- Task: hold a touch display's glass in the front of a robot's head.
- Glass: 227 x 173 mm, corner radius 2.5, 1.1 thick. The display weighs 270 g and hangs upright.
- Seat: a ledge 3 mm below the face, round an opening of 218 x 164 mm. From the glass's edge to the opening is 4.5 mm at the sides, 6.5 above and 2.5 below. Near each corner of the opening, a window through the carrier's floor reaches the display from behind.
- The glass must stay below the face.
- The plastic carrier grows or shrinks 0.55 mm more than the glass across its width, over 30 K.
- Fingers press the glass inwards.
- A worn display must come out without breaking the carrier.
- 100 displays a year.

Screws or clips would show round the glass, and a hard glue would strain it as the carrier moves by about 0.27 mm at each side. I use double-sided acrylic foam tape, 1 mm thick, which shears by that amount and stays stuck. Warmed, it softens but still holds: a worn display is pushed up slowly at one corner, through the carrier's window, and the tape is cut from there with a thin nylon line.

Tape and glass come to 2.1 mm, so the glass lies 0.9 mm below the face.

The frame covers the whole ledge under the glass, 3,519 mm² in all. The display's 2.65 N shears it with 0.75 kPa, and such tape bears about 1.7 kPa for good. Finger pressure only squeezes it against the ledge.

It is laser-cut between its liners as one closed frame. That keeps dust out at the corners, and there is nothing to line up but one edge.

The part in OpenSCAD (millimetres):

```openscad
// Face tape. A frame of double-sided acrylic foam tape; it holds the touch glass and lets the ABS grow under it.
// Drawn at its place in the robot: the carrier's face lies at y = -95 and looks towards -y; z is the height over the floor.

$fn = 96;

FACE_Y = -95;
POCKET_W = 218;
POCKET_Z0 = 890;
POCKET_Z1 = 1054;
POCKET_R = 2.5;
FACE_REBATES = [[228, 887, 1067, 1.5], [228, 887, 1061, 3]];  // width, from, to, depth
GLASS_PLAY = 0.5;
TAPE_T = 1;

GLASS_BACK = FACE_Y + FACE_REBATES[1][3] - TAPE_T;

module prism(y0, y1) {
    translate([0, y1, 0])
        rotate([90, 0, 0])
            linear_extrude(height = y1 - y0)
                children();
}

// A rounded rectangle in the front plane.
module window(w, z0, z1, r) {
    translate([0, (z0 + z1) / 2])
        offset(r = r)
            square([w - 2 * r, z1 - z0 - 2 * r], center = true);
}

module glass_edge() {
    rebate = FACE_REBATES[1];
    window(rebate[0] - 2 * GLASS_PLAY, rebate[1] + GLASS_PLAY, rebate[2] - GLASS_PLAY, POCKET_R);
}

prism(GLASS_BACK, GLASS_BACK + TAPE_T)
    difference() {
        glass_edge();
        window(POCKET_W, POCKET_Z0, POCKET_Z1, POCKET_R);
    }
```
